- Job: closes the encoder room at the back of a servo motor, and comes off for service.
- Datum: the seat on the rear housing, outward positive.
- Housing mouth: 76.4 mm across and 3.6 deep. Round it lies a recess of 80.2 mm, 1.2 deep, for an O-ring of 1.5 mm cord.
- M3.5 threads at (-34, ±29) and (23.1, ±38.6) from the axis.
- Housing's end face: a round of 82.6 mm, with blocks out to x = -43.8 (34.6 to either side), x = 43.8 (16.7 to either side) and y = ±42.8 (from x = -17 to 26.8). A notch at x = -41.9, 4.5 long, 2 wide and 1 deep, takes a blade that lifts the cover.
- Inside: the turning shaft reaches +5.0 on the axis, with an M6 nut up to +3.5. The encoder, 36.8 mm across, stays 1.9 below the seat.
- No load but hosing (IP66) and handling; case near 100 °C.
- Needed: 5,000 a year.

A flat lid would hit the shaft, which stands 5 mm above the seat. The middle therefore rises as a flat-topped dome 8 mm high, with 1.4 mm left over the shaft's end.

I pressure-cast it in A380, because a 1.5 mm wall over this area is thin for a gravity die. To keep that wall even, the 76 mm spigot isn't solid: the outside sinks into a ring 3 mm deep, and the metal folds down into the mouth and up again. The spigot reaches 3.1 mm in, 0.5 short of the floor, so the rim seats first.

The rim follows the housing's outline, but on the -x side it stops 2.4 mm short, so that a blade gets into the notch and under the edge. The O-ring is stretched onto the spigot and stays with the cover when it is lifted. The rim presses it from 1.5 to 1.2 mm in its recess. The screw holes taper slightly so that they come from the die, and the outside is painted.

The model, in FreeCAD:

```python
"""Cover."""

import math
import FreeCAD as App
import Part
from FreeCAD import Vector

M35_CLEAR = 3.9
REAR_ROUND, REAR_TOP, REAR_FAR, FAR_HALF, DECK_HALF = 41.3, 42.8, 43.8, 16.7, 34.6
TOP_NEAR, TOP_FAR = -17, 26.8
COVER_T = 1.5
MOAT_R, MOAT_DEPTH, DOME_R, DOME_H, DOME_EDGE, COVER_SPIGOT_D = 36.6, 3, 32.7, 8, 5, 76
COVER_SCREWS = [(-34, 29), (-34, -29), (23.1, 38.6), (23.1, -38.6)]


def polar(r, angle):
    return r * math.cos(math.radians(angle)), r * math.sin(math.radians(angle))


def lean(height, angle):
    return height * math.tan(math.radians(angle))


def half_section(*corners):
    """Corners (r, z) or (r, z, radius), to be revolved about z."""
    points = [Vector(c[0], 0, c[1]) for c in corners]
    rounds = []
    for i, corner in enumerate(corners):
        p = points[i]
        if len(corner) == 2:
            rounds.append([p])
            continue
        radius = corner[2]
        before = (points[i - 1] - p).normalize()
        after = (points[(i + 1) % len(points)] - p).normalize()
        half = before.getAngle(after) / 2
        middle = (before + after).normalize()
        length = radius / math.tan(half)
        rounds.append([p + before * length, p + middle * (radius / math.sin(half) - radius), p + after * length])
    edges = []
    for a, b in zip(rounds, rounds[1:] + rounds[:1]):
        if len(a) == 3:
            edges.append(Part.Arc(*a).toShape())
        edges.append(Part.LineSegment(a[-1], b[0]).toShape())
    return Part.Face(Part.Wire(edges))


def rear_profile(z, inset=0, near=REAR_ROUND + 0.1, edge=0.6):
    """The rear housing's outline at the cover's seat, drawn at z and moved in by inset: a drum with a wide block on -x and three more."""
    outside, inside = 1.8, 1.5
    drum = REAR_ROUND - inset

    def corner(x, y, radius, start, end):
        return [Vector(x + dx, y + dy, 0) for dx, dy in (polar(radius, a) for a in (start, (start + end) / 2, end))]

    def beside_drum(offset):
        return math.sqrt((REAR_ROUND + inside) ** 2 - offset ** 2)

    def to_drum(x, y):
        return math.degrees(math.atan2(-y, -x))

    # centres of the concave corners, where the blocks meet the drum
    deck = (-beside_drum(DECK_HALF + inside), DECK_HALF + inside)
    top_near = (TOP_NEAR - inside, beside_drum(TOP_NEAR - inside))
    top_far = (TOP_FAR + inside, beside_drum(TOP_FAR + inside))
    far = (beside_drum(FAR_HALF + inside), FAR_HALF + inside)

    convex, concave = outside - inset, inside + inset
    upper = [
        corner(-near + edge, DECK_HALF - edge, edge - inset, 180, 90),
        corner(*deck, concave, -90, to_drum(*deck)),
        corner(*top_near, concave, to_drum(*top_near), 0),
        corner(TOP_NEAR + outside, REAR_TOP - outside, convex, 180, 90),
        corner(TOP_FAR - outside, REAR_TOP - outside, convex, 90, 0),
        corner(*top_far, concave, -180, to_drum(*top_far)),
        corner(*far, concave, to_drum(*far), -90),
        corner(REAR_FAR - outside, FAR_HALF - outside, convex, 90, 0),
    ]
    lower = [[Vector(p.x, -p.y, 0) for p in reversed(points)] for points in reversed(upper)]
    corners = upper + lower

    edges = []
    for points, following in zip(corners, corners[1:] + corners[:1]):
        edges.append(Part.Arc(*points).toShape())
        a, b = points[-1], following[0]
        if abs(a.Length - drum) < 1e-6 and abs(b.Length - drum) < 1e-6:
            edges.append(Part.Arc(a, (a + b).normalize() * drum, b).toShape())
        else:
            edges.append(Part.LineSegment(a, b).toShape())
    wire = Part.Wire(edges)
    wire.translate(Vector(0, 0, z))
    return wire


def cover_sections():
    """Corners (r, z) of the dome and its sunk ring: the outside from the axis outward, and the inside."""
    floor, wall, spigot = COVER_T - MOAT_DEPTH, COVER_T + 0.1, COVER_SPIGOT_D / 2
    outside = [(0, DOME_H), (DOME_R - 1.4, DOME_H, DOME_EDGE), (DOME_R, floor, 1), (MOAT_R - 0.4, floor, 1), (MOAT_R, COVER_T, 0.4), (spigot + 1, COVER_T)]
    inside = [(0, DOME_H - wall), (DOME_R - 2.8, DOME_H - wall, DOME_EDGE - wall), (DOME_R - 1.4, floor - wall, 2), (spigot - 0.3, floor - wall, 1.5), (spigot, 0, 0.5), (spigot + 1, 0)]
    return outside, inside


outside, inside = cover_sections()
cover = Part.makeLoft([rear_profile(0), rear_profile(COVER_T, inset=lean(COVER_T, 3))], True, True)
cover = cover.cut(Part.makeCylinder(COVER_SPIGOT_D / 2 + 0.8, 4 * COVER_T, Vector(0, 0, -2 * COVER_T)))
dome = Part.makeSolid(half_section(*outside, *inside[::-1]).revolve(Vector(0, 0, 0), Vector(0, 0, 1), 360))
cover = cover.fuse(dome).removeSplitter()
for x, y in COVER_SCREWS:
    cover = cover.cut(Part.makeCone(M35_CLEAR / 2 + 0.15, M35_CLEAR / 2, COVER_T, Vector(x, y, 0)))

result = cover
Part.show(result)
```
